The last joint of a robot finger has no motor. A pair of bars, one on each side, bends it as the joint before it bends. Each bar links two 3 mm shoulder screws, 33.93 mm apart, through bought lined bushes of 4.5 mm outside diameter and 3 mm length.

Between the finger's side face and the screw heads there are 3.34 mm. From 24 mm beyond the first screw onward, a neighbouring part comes within 4.5 mm of the line between the screws, on the back of the finger. The worst load is 1.1 kN of compression per bar, held at rest, when the thumb resists three fingers. There's some dust, and no grease. A year's hands take eighty.

Any play here shows up enlarged at the fingertip, so this bar is about exact eyes more than strength. The seats for the bushes are ground after hardening, at their final distance of 33.93 mm.

A thickness of 3.04 mm holds the full length of the bushes and leaves 0.3 mm under the screw heads. The eyes have a radius of 3.5 mm, which gives walls of 1.25 mm. If the load were reversed they would carry 1,100 / (2 × 1.25 × 3.04) = 145 MPa. On the pins the pressure is 1,100 / (3 × 3) = 122 MPa, within what lined bushes bear at rest.

Between the eyes the bar swells to over 8 mm. It would buckle across its thickness, where even a strip 7 mm wide takes π² × 200,000 × (7 × 3.04³ / 12) / 33.93² = 28 kN, so it's in no danger of buckling. Toward the far end its back edge draws in to about 4.2 mm from the centre line and clears the neighbour. It's laser-cut from stainless 420 and hardened.

The part in CadQuery (millimetres):

```python
"""Coupler bar."""

import math
import cadquery as cq

LINK_T = 3.04
COUPLER_R = 3.5
COUPLER_BUSH_D = 4.5
J3 = (6.5, 49)
COUPLER_ROOT = (3, 45.6)
J4 = (-1, 34)
COUPLER_TIP = (3.5, -4)
COUPLER_L = math.dist((J3[0] + J4[0] + COUPLER_TIP[0], J3[1] + J4[1] + COUPLER_TIP[1]), COUPLER_ROOT)
LEAD_IN = 0.3


def belt(*wheels):
    """The outline of a belt laid anticlockwise round circles (x, y, r)."""
    normals = []
    for (ax, ay, ra), (bx, by, rb) in zip(wheels, wheels[1:] + wheels[:1]):
        normals.append(math.atan2(by - ay, bx - ax) - math.acos((ra - rb) / math.dist((ax, ay), (bx, by))))

    def rim(wheel, angle):
        x, y, r = wheel
        return (x + r * math.cos(angle), y + r * math.sin(angle))

    outline = cq.Workplane("XY").moveTo(*rim(wheels[0], normals[-1]))
    for k, wheel in enumerate(wheels):
        before, after = normals[k - 1], normals[k]
        middle = before + (after - before) % (2 * math.pi) / 2
        outline = outline.threePointArc(rim(wheel, middle), rim(wheel, after))
        if k < len(wheels) - 1:
            outline = outline.lineTo(*rim(wheels[k + 1], after))
    return outline.close()


def coupler_plan():
    """Its ends are round; its back, on +y, swells most at x = 11 and draws in toward the far end."""
    return belt((0, 0, COUPLER_R), (COUPLER_L - 8, -0.8, 3.2), (COUPLER_L, 0, COUPLER_R), (11, 1.2, 4))


result = (
    coupler_plan()
    .extrude(LINK_T)
    # Fitting holes with a lead-in
    .faces(">Z")
    .workplane(origin=(0, 0, LINK_T))
    .pushPoints([(0, 0), (COUPLER_L, 0)])
    .cskHole(COUPLER_BUSH_D, COUPLER_BUSH_D + 2 * LEAD_IN, 90)
)
```
